One washer for three places on a climbing robot, always under an M5 cap screw with an 8.5 mm head:

- on four wheel axles, against a pulley of 14 mm bore; the axle ends 0.5 mm inside the pulley's face;
- on both ends of a pivot shaft, against a bearing's inner ring, 15 mm bore and 19.2 mm outside; the shaft ends 0.3 mm inside, and the outer ring moves;
- on a 10 mm lever post, where it holds up a bush flange 18 mm across.

Load: the screw's clamping, and up to 160 N along the axis. Wheel spray reaches all of them. Yearly need: 140.

The pivot bearing sets the outside diameter. It must bridge a 15 mm bore and stay within the 19.2 mm inner ring, or it would rub on the moving one. At 18 mm it keeps 0.6 mm from the ring's edge. Washer and ring both have lead-ins of 0.3 mm, so it bears 0.9 mm of the ring all round.

The same size bears 1.4 mm round the pulley's 14 mm bore, except at its 5 mm keyway, and covers the whole 18 mm bush flange, so one part serves all seven places and only one spare is kept.

The hole is 5.5 mm for the M5 screw, and the thickness 4 mm. It is turned from stainless 303 bar and faced on both sides: the faces must be parallel, since a tilted washer would load the bearing's ring on one side. The steel stands wheel spray bare, and a coating would be crushed under the screw.

The M5 screw's full tightening sets the thickness, where the washer bridges a bore. 5 N m clamps with about 5 kN, and from the middle of the head's seat to the pivot bearing's ring it is 4.15 mm. That bends the washer with 5000 × 4.15 / π = 6600 N mm. A 2 mm washer would have a section of 12.5 × 2² / 6 = 8.3 mm³ and bend to 790 MPa, where 303 yields at about 240: it would dish until it met the shaft. At 4 mm the section is 12.5 × 4² / 6 = 33 mm³ and the stress 200 MPa. On the lever post the washer lies on the post's end and hardly bends. So all seven screws are tightened alike, to 5 N m with thread locker.

Stock screws still reach deep enough. On wheel axles and pivot shaft an M5 × 12 has at least 7.5 mm of thread in 7075 aluminium. Through the lever post, 10.4 mm long, an M5 × 20 has 5.6 mm in the frame's 6061. Even if only half of that thread bears, 5 kN shears it with 5000 / (π × 5 × 5.6 / 2) = 114 MPa, and 6061-T6 holds about 200.

The model, in CadQuery:

```python
"""End washer."""

import cadquery as cq

CLEAR = {2.5: 2.9, 3: 3.4, 4: 4.5, 5: 5.5}
LEAD = 0.3
WASHER_D = 18
WASHER_T = 4  # bridges a 15 bore under an M5 screw's full 5 N m


def sleeve(outside, bore, length):
    return (
        cq.Workplane("XY")
        .circle(outside / 2)
        .circle(bore / 2)
        .extrude(length)
        .edges("%CIRCLE")
        .chamfer(LEAD)
    )


result = sleeve(WASHER_D, CLEAR[5], WASHER_T)
```
